We need a housing at the end of each drone arm, 800 a year, to carry a lift motor and shelter its speed controller. Datum: motor axis crossing the arm tube's axis; heights from there, in mm.

- Tube: 28 outside, ends 32 inboard, with two upright M3 cross screws, one above and one below, 17 from its end. Leads come through a 14 mm bore in its end insert.
- Motor: foot 35 across at height 10.5, with four notches 10 wide that reach in to 14 from the axis, up to height 17; one faces outboard, for the leads. Four M3 on a 28 circle, midway between the notches. Its shaft reaches 0.7 below the foot. The 76 mm rotor starts at height 21.
- Motor leads: rise 21.5 outboard through a rubber insert for an 8 mm bore, heights 8 to 13.
- Cover below: 58 across, top at −12. Four 2.9 mm tapping screws at radius 25.8, at 30, 150, 210 and 330°. It carries a 55 mm controller board, cut out to a radius of 3.7 round each of these screws.

Thrust peaks at 57 N and torque at 1.9 N m. Rain must not reach the board; −15 to 40 °C.

One closed body with a tube socket, motor deck and screw bosses suits moulding at 800 a year. PA6 with 30% glass gives the deck stiffness and bears the controller's warmth.

The body is 65.4 mm across, and the cover sits up inside its skirt. A 2.5 mm deck carries the motor. Its shaft recess is blind, with a boss below to keep the floor thick, so with the motor's screws in, the deck's only opening above the electronics is for the leads. That one is raised 2.5 mm above the deck. The rim is cut down to the deck on both flanks, so water runs off.

The tube's sleeve is 28 mm long. Its bore narrows from 28.6 to 28.1 mm, which gives the side core draft and leaves a glue gap. The cross screws back up the glue, and their close 3.1 mm holes fix the motor's angle about the tube.

Four bosses hang from the deck to the cover, each tied to the wall by a rib.

CAD program (CadQuery, mm):

```python
"""Pod."""

import math
import cadquery as cq

CLEAR = {2: 2.4, 2.5: 2.9, 3: 3.4, 4: 4.5}  # ISO 273 medium clearance holes
GLUE = 0.1
DRAFT = 1
SOCKET_R = 16.3
TUBE_D = 28
TUBE_SCREW = 17
TUBE_SEAT = 16  # the screw heads' flats
TUBE_HOLE = 3.1  # close on the screws, which set the motor's cant
POD_R, POD_INSIDE = 32.7, 29.6
POD_DECK = (8, 10.5)
POD_CROWN, POD_SKIRT, POD_WAIST = 15, -17, -13.5
SLEEVE_END, TUBE_END = -60, -32
COVER_Z = -12
COVER_SCREW_R, COVER_SCREW_ANGLES = 25.8, (30, 150, 210, 330)
PHASE_HOLE, PHASE_HOLE_D, PHASE_BOSS_TOP = (21.5, 0), 8, 13  # for the motor's leads, raised and sealed
MOTOR_BOLT_R = 14
MOTOR_SHAFT_END = 9.8


def polar(r, angles):
    return [(r * math.cos(math.radians(a)), r * math.sin(math.radians(a))) for a in angles]


def square(r):
    """Four places on a circle, between the axes."""
    return polar(r, (45, 135, 225, 315))


def pocket(points):
    """A channel across the pod, its section in x and z."""
    return cq.Workplane("XZ").polyline(points).close().extrude(40, both=True)


def drill(points, d, start, end):
    return cq.Workplane("XY", origin=(0, 0, start)).pushPoints(points).circle(d / 2).extrude(end - start)


def turn(section, plane="XZ", origin=(0, 0, 0)):
    """Revolves (radius, height) points about the plane's y."""
    return cq.Workplane(plane, origin=origin).polyline(section).close().revolve(360, (0, 0, 0), (0, 1, 0))


POD_BORE_SECTION = [(0, SLEEVE_END), (TUBE_D / 2 + 0.32, SLEEVE_END), (TUBE_D / 2 + GLUE / 2, TUBE_END), (7, TUBE_END), (6.9, -26), (0, -26)]

deck, top = POD_DECK
part = (
    turn([(0, POD_SKIRT), (POD_R - 1.2, POD_SKIRT), (POD_R, -1), (POD_R, 1), (POD_R - 0.2, 6), (POD_R - 2.2, POD_CROWN), (0, POD_CROWN)])
    .cut(pocket([(-22, POD_CROWN), (-17.5, top), (17.5, top), (22, POD_CROWN)]))
    .cut(pocket([(-22, POD_SKIRT), (-18.5, POD_WAIST), (18.5, POD_WAIST), (22, POD_SKIRT)]))
    .union(cq.Workplane("YZ", origin=(SLEEVE_END, 0, 0)).circle(SOCKET_R).extrude(-28 - SLEEVE_END))
    .cut(turn([(0, top), (POD_R - 4.6, top), (POD_R - 3.9, POD_CROWN + 2), (0, POD_CROWN + 2)]))
    .cut(turn([(0, POD_SKIRT), (POD_INSIDE, POD_SKIRT), (POD_INSIDE - 0.3, deck), (0, deck)]))
)

for x, y in polar(COVER_SCREW_R, COVER_SCREW_ANGLES):
    part = part.union(turn([(0, COVER_Z), (3, COVER_Z), (3.2, deck), (0, deck)], origin=(x, y, 0)))
    part = part.cut(turn([(0, COVER_Z), (1.2, COVER_Z), (1.05, deck - 1), (0, deck - 1)], origin=(x, y, 0)))

rib = cq.Workplane("YX", origin=(28.9, 0, deck)).rect(2, 3).extrude(deck - COVER_Z, taper=0.6)
for angle in COVER_SCREW_ANGLES:
    part = part.union(rib.rotate((0, 0, 0), (0, 0, 1), angle))

part = (
    part.cut(turn(POD_BORE_SECTION, "YX"))
    .union(cq.Workplane("YX", origin=(0, 0, deck)).circle(8).extrude(1, taper=DRAFT))
    .cut(drill([(0, 0)], 12, MOTOR_SHAFT_END - 0.6, top))  # blind, for the shaft's end
    .union(
        cq.Workplane("XY", origin=(*PHASE_HOLE, top))
        .circle((PHASE_HOLE_D + 3) / 2)
        .extrude(PHASE_BOSS_TOP - top, taper=DRAFT)
    )
    .cut(drill([PHASE_HOLE], PHASE_HOLE_D, deck, PHASE_BOSS_TOP))
    .cut(drill(square(MOTOR_BOLT_R), CLEAR[3], deck, top))
    .cut(drill([(TUBE_END - TUBE_SCREW, 0)], TUBE_HOLE, -SOCKET_R, SOCKET_R))
)
for s in (-1, 1):
    part = part.cut(drill([(TUBE_END - TUBE_SCREW, 0)], 6.5, s * TUBE_SEAT, s * 18))

result = part
```
